- The place where a gripper plugs into a small robot's hand. A trainer changes grippers on site with a hex key, and they must go in one way round only.
- Datum: tool axis and the floor of the recess in the hand's end; plus is toward the gripper.
- Hand: nylon, with a recess 62.3 mm across whose floor is at 0 and whose rim is at +4 mm. Four M3 threads on a 38 mm circle.
- Gripper: shoulder at +10 mm. Behind it is a hollow spigot, 49.7 mm outside, 44.4 mm inside and 7.5 mm long. Four dimples, 90° apart and 0.85 mm deep, lie at +7 mm; a notch for a 3 mm pin lies midway between two of them.
- A lead with a 9.5 x 3.2 mm plug passes through the middle.
- Load: 20 N sideways at the fingertips, 111 mm beyond the shoulder.
- 25 a year.

The gripper's spigot calls for a round socket that stays true through many changes. It is turned from 6061-T6, because set screws would soon strip threads in nylon.

The ring is 62 mm outside and 50 mm inside. Its 6 mm wall gives each M3 set screw two diameters of thread. The four set screws sit at +7 mm, clear of the hand's rim at +4 mm, so the key reaches them from outside. A 3 mm pin, pressed into a reamed hole at 45° between two of them, fits the notch and fixes the way round.

The floor is 2 mm thick and takes the four M3 screws. Their heads stand inside the hollow spigot. A 26 mm hole lets the lead and its plug through.

The side load makes 20 x 0.114 = 2.3 N m at the set screws. Across the 50 mm socket that is a couple of 46 N.

The model, in CadQuery:

```python
"""Tool flange. z runs along the tool axis toward the gripper; the floor of the hand's recess, the brief's 0, is at z = 57."""

import math
import cadquery as cq

TOOL_D, TOOL_FROM, TOOL_TO, TOOL_BORE, TOOL_PCD, TOOL_SET = 62, 57, 67, 50, 38, 64
TOOL_PIN_ANGLE = 135                  # a pin lets the gripper in one way only
CLEAR = {2: 2.4, 2.5: 2.9, 3: 3.4, 4: 4.5, 5: 5.5}
EDGE = 0.4                            # lead-in chamfer
PIN_PRESS = 0.03                      # the hole that holds a dowel pin is reamed this much under


def polar(radius, angle):
    return radius * math.cos(math.radians(angle)), radius * math.sin(math.radians(angle))


def radial(angle, z=0):
    """A plane whose normal points away from the z axis at that angle and height."""
    return cq.Plane(origin=(0, 0, z), xDir=(0, 0, 1), normal=(*polar(1, angle), 0))


def radial_rod(d, angle):
    return (
        cq.Workplane(radial(angle, TOOL_SET))
        .workplane(offset=TOOL_BORE / 2 - 1)
        .circle(d / 2)
        .extrude(TOOL_D / 2)
    )


flange = (
    cq.Workplane("XY", origin=(0, 0, TOOL_FROM))
    .circle(TOOL_D / 2)
    .circle(26 / 2)
    .extrude(TOOL_TO - TOOL_FROM)
    .faces(">Z").workplane()
    .hole(TOOL_BORE, TOOL_TO - TOOL_FROM - 2)
    .faces(">Z").edges().chamfer(EDGE)
    .faces("<Z").edges(cq.selectors.RadiusNthSelector(-1)).chamfer(EDGE)
    .faces(">Z").workplane()
    .polarArray(TOOL_PCD / 2, 45, 360, 4)
    .hole(CLEAR[3])
)

for angle in range(0, 360, 90):
    flange = flange.cut(radial_rod(3, angle))
flange = flange.cut(radial_rod(3 - PIN_PRESS, TOOL_PIN_ANGLE))

result = flange
```
